Behind the column of a laboratory instrument stand its mains supply and control board. This part closes that space and carries the connectors. Datum: middle of the column, top of the base.

- It screws to the rear edges of two side plates: M3 threads at x ±77, z 16, 141 and 266.
- A hood begins at z 285. The hood's side panels have their outer faces at x ±82.6 and end in front of this part.
- A snap-in mains inlet sits at (31, 32). It needs an opening of 27.5 × 47.5 mm in a 1.5 mm panel.
- A USB socket sits at (−38, 32): opening 13 × 12 mm, M3 screws 26 mm apart.
- An M4 earth stud sits at (0, 16) and needs bare metal.
- The 150 W supply behind it, from z 76 to 236, is cooled by natural draught. Fingers must stay out.
- 200 a year.

The inlet's snaps settle the thickness at 1.5 mm. At that gauge a flat sheet is stiff enough between its six screws, so nothing needs bending. The laser cuts outline and openings in one go.

The cover is 165.2 mm wide, flush with the hood's sides, and 283.7 mm high. That leaves 0.3 mm above the base and a 1 mm seam under the hood.

For the draught there are two fields of 15 slots, centred at z 96 and 248, near the supply's lower and upper ends. Cool air enters low and warm air leaves high. Each slot is 36 × 4 mm, too narrow for a finger, and the 30 together open about 4,200 mm².

The material is DC01 steel, powder coated. Cut edges are first rounded to 0.3 mm with abrasive brushes, since powder thins out on sharp ones. The earth stud's seat is masked.

CAD program (FreeCAD, mm):

```python
"""Rear cover."""

import FreeCAD as App
import Part
from FreeCAD import Vector


def grid(xs, ys):
    return [(x, y) for x in xs for y in ys]


def row(count, pitch):
    return [(k - (count - 1) / 2) * pitch for k in range(count)]


def pair(offset):
    return [-offset, offset]


THREAD_CLEAR = {3: 3.4, 4: 4.5}
SHEET = 1.2
PANEL_T = 1.5
EDGE_BREAK = 0.3  # abrasive brushes round the covers' cut edges before the powder coat
FOOT_H = 14
BASE_T = 10
BASE_TOP_Z = FOOT_H + BASE_T
SIDE_X = 73
SIDE_T = 8
PANEL_GAP = 0.3
HOOD_LOW_Z = 309
HOOD_GAP = 0.4
HOOD_X = SIDE_X + SIDE_T + HOOD_GAP
HOOD_SEAM = 1
REAR_SCREW_ZS = (40, 165, 290)
VENT, VENTS = (36, 4), grid(row(3, 44), [z + u for z in (120, 272) for u in row(5, 9)])
INLET_CUT_W, INLET_CUT_H, INLET_AT = 27.5, 47.5, (31, 56)  # IEC 60320 C14
EARTH_STUD = (0, 40)
USB_SCREWS, USB_CUT_W, USB_CUT_H, USB_AT = 26, 13, 12, (-38, 56)  # USB type B


def cut_edges(sheet, thickness):
    """Where both skins of a flat sheet end, round holes aside."""
    skins = [face for face in sheet.Faces if 2 * face.Area > thickness * sum(edge.Length for edge in face.Edges)]
    return [edge for face in skins for edge in face.Edges if len(edge.Vertexes) == 2]


def lowered(points):
    return [(x, z - BASE_TOP_Z) for x, z in points]


def rounded_plate(x, z, width, height, radius):
    """Plate centred on (x, z), with rounded corners."""
    box = Part.makeBox(width, PANEL_T, height, Vector(x - width / 2, 0, z - height / 2))
    corners = [e for e in box.Edges if abs(e.CenterOfMass.y - PANEL_T / 2) < 1e-6]
    return box.makeFillet(radius, corners)


def slot(x, z, width, height):
    """Round-ended slot centred on (x, z), lying along x."""
    r = height / 2
    left, right = x - width / 2 + r, x + width / 2 - r
    a, b = Vector(left, 0, z - r), Vector(right, 0, z - r)
    c, d = Vector(right, 0, z + r), Vector(left, 0, z + r)
    wire = Part.Wire([
        Part.LineSegment(a, b).toShape(),
        Part.Arc(b, Vector(right + r, 0, z), c).toShape(),
        Part.LineSegment(c, d).toShape(),
        Part.Arc(d, Vector(left - r, 0, z), a).toShape(),
    ])
    return Part.Face(wire).extrude(Vector(0, PANEL_T, 0))


def hole(x, z, diameter):
    return Part.makeCylinder(diameter / 2, PANEL_T, Vector(x, 0, z), Vector(0, 1, 0))


height = HOOD_LOW_Z - BASE_TOP_Z - PANEL_GAP - HOOD_SEAM
cover = rounded_plate(0, PANEL_GAP + height / 2, 2 * (HOOD_X + SHEET), height, 1)

cuts = [slot(x, z, *VENT) for x, z in lowered(VENTS)]
cuts += [rounded_plate(x, z, INLET_CUT_W, INLET_CUT_H, 1) for x, z in lowered([INLET_AT])]
cuts += [rounded_plate(x, z, USB_CUT_W, USB_CUT_H, 1) for x, z in lowered([USB_AT])]
screws = grid(pair(SIDE_X + SIDE_T / 2), REAR_SCREW_ZS) + [(USB_AT[0] + x, USB_AT[1]) for x in row(2, USB_SCREWS)]
cuts += [hole(x, z, THREAD_CLEAR[3]) for x, z in lowered(screws)]
cuts += [hole(x, z, THREAD_CLEAR[4]) for x, z in lowered([EARTH_STUD])]
cover = cover.cut(cuts)

cover = cover.makeFillet(EDGE_BREAK, cut_edges(cover, PANEL_T))

result = cover
Part.show(result)
```
